Rotating housing of a direct-drive lift motor; the propeller is bolted to its top. Depths are measured down from the propeller's seat.
- Propeller hub: six M4 screws on a 32 mm circle.
- Shaft: 15.04 mm where it is pressed in, with a 20 mm head that rests on the seat. The upper bearing's inner ring begins at depth 14.
- Magnet ring: 90 mm outside, at depths 17 to 53, bonded in.
- Fixed parts inside: a tube of 28 mm bore up to depth 12, and windings up to depth 14.5. The pod's roof is at depth 61.
- 2,850 rpm at most, with 11 N m and 218 N of upward pull.
- It must move air through the windings, in dust and spray.
- 16,000 a year.

Magnets drive the bell and the bell drives the hub, so torque never passes the shaft. The shaft's job is to keep the bell true and hold it down: its head lies on the seat and takes the 218 N directly.

I cast the bell in A380 and cut magnet seat and shaft bore in one chucking, which keeps the air gap even. The skirt is 94.6 mm across, leaving 1.6 to 2.2 mm of wall round the magnets, and it ends 2.5 mm above the pod's roof. A ledge sets the magnet ring's height. The collar round the shaft is 20 mm wide, so it runs freely inside the fixed tube, and gives the shaft a bore 14 mm long.

Under the rim of the lid are 36 vents, 4.4 mm wide. As the bell spins they throw air out and draw more in through the gap at the bottom. The die's halves shut on each other there, so the vents need no machining. Six bosses give the M4 screws 10 mm of thread.

The model, in CadQuery:

```python
"""Motor bell. Heights run upward, with the propeller's seat at z = 90, so a depth in the brief is 90 - z."""

import math
import cadquery as cq


def tan(angle):
    return math.tan(math.radians(angle))


def polar(radius, angle):
    return radius * math.cos(math.radians(angle)), radius * math.sin(math.radians(angle))


BELL_D, BELL_Z, HUB_SEAT_Z, HUB_SEAT_D = 94.6, (31.5, 89), 90, 44
BELL_LID, FAN_Z = 2.5, 80
VENTS, VENT_W, VENT_Z, VENT_R = 36, 4.4, 81, 43.6
SHAFT_D = 15
BEARING_W = 9
BEARING_Z = (27, 67)
BELL_HUB_Z = BEARING_Z[1] + BEARING_W
STATOR_Z = (38, 72)
YOKE_D = 90
HUB_SCREWS = [polar(16, a) for a in range(30, 360, 60)]


def prism(inner, outer, start, end, draft):
    """A radial passage between two (x, half width) ends, narrowing by its draft from start to end."""
    (x0, w0), (x1, w1) = inner, outer
    slope = (w1 - w0) / (x1 - x0)

    def section(inset):
        a, b = x0 + inset, x1 - inset
        wa, wb = (w0 + slope * (x - x0) - inset * math.hypot(1, slope) for x in (a, b))
        return [(a, -wa), (b, -wb), (b, wb), (a, wa)]

    height = end - start
    return (
        cq.Workplane("XY", origin=(0, 0, start))
        .polyline(section(0)).close()
        .workplane(offset=height)
        .polyline(section(height * tan(draft))).close()
        .loft(ruled=True)
    )


def around(tool):
    """One tool for each vent, spaced evenly about the axis."""
    shape = tool.val()
    return cq.Workplane("XY").polarArray(0, 0, 360, VENTS).eachpoint(lambda loc: shape.moved(loc))


def vent_fingers():
    """The fan passages under the bell's lid."""
    return around(prism((36, VENT_W / 2), (VENT_R + 0.3, VENT_W / 2 + 0.3), FAN_Z, BELL_Z[1] - BELL_LID, draft=3))


def yoke_seat():
    """The bell's bore for the magnet ring in (radius, z), from the rim."""
    yoke, rim = YOKE_D / 2 + 0.05, BELL_Z[0]
    return [(yoke + 0.5, rim), (yoke, rim + 0.5), (yoke, STATOR_Z[1] + 1)]


(rim, top), radius = BELL_Z, BELL_D / 2
lid, bore, ledge = top - BELL_LID, SHAFT_D / 2, yoke_seat()[-1][1]
hub = [(bore + 0.6, HUB_SEAT_Z), (bore, HUB_SEAT_Z - 0.6), (bore, BELL_HUB_Z), (10, BELL_HUB_Z)]
skirt = yoke_seat()[::-1]

notch = prism((VENT_R, VENT_W / 2), (radius + 2, VENT_W / 2), VENT_Z, top + 1, draft=-2)

part = (
    cq.Workplane("XZ")
    .polyline([
        (radius, rim), (radius - 0.7, VENT_Z - 1), (radius - 1.5, lid + 0.3), (VENT_R - 0.5, lid + 0.9),
        (VENT_R - 1.4, top), (HUB_SEAT_D / 2 + 0.1, top), (HUB_SEAT_D / 2, HUB_SEAT_Z), *hub,
        (10.6, lid), (39, lid), (39.4, FAN_Z), (VENT_R + 0.4, FAN_Z), (VENT_R + 0.6, ledge), *skirt,
    ])
    .close()
    .revolve(360, (0, 0, 0), (0, 1, 0))
)

boss_height = top - 1 - FAN_Z
boss = cq.Solid.makeCone(7.4 / 2, 7.4 / 2 + boss_height * tan(2), boss_height, cq.Vector(0, 0, FAN_Z))
part = part.union(cq.Workplane("XY").pushPoints(HUB_SCREWS).eachpoint(lambda loc: boss.moved(loc)))

part = part.cut(vent_fingers()).cut(around(notch))

screw_holes = (
    cq.Workplane("XY", origin=(0, 0, FAN_Z))
    .pushPoints(HUB_SCREWS)
    .circle(4 / 2)
    .extrude(HUB_SEAT_Z - FAN_Z)
)
result = part.cut(screw_holes)
```
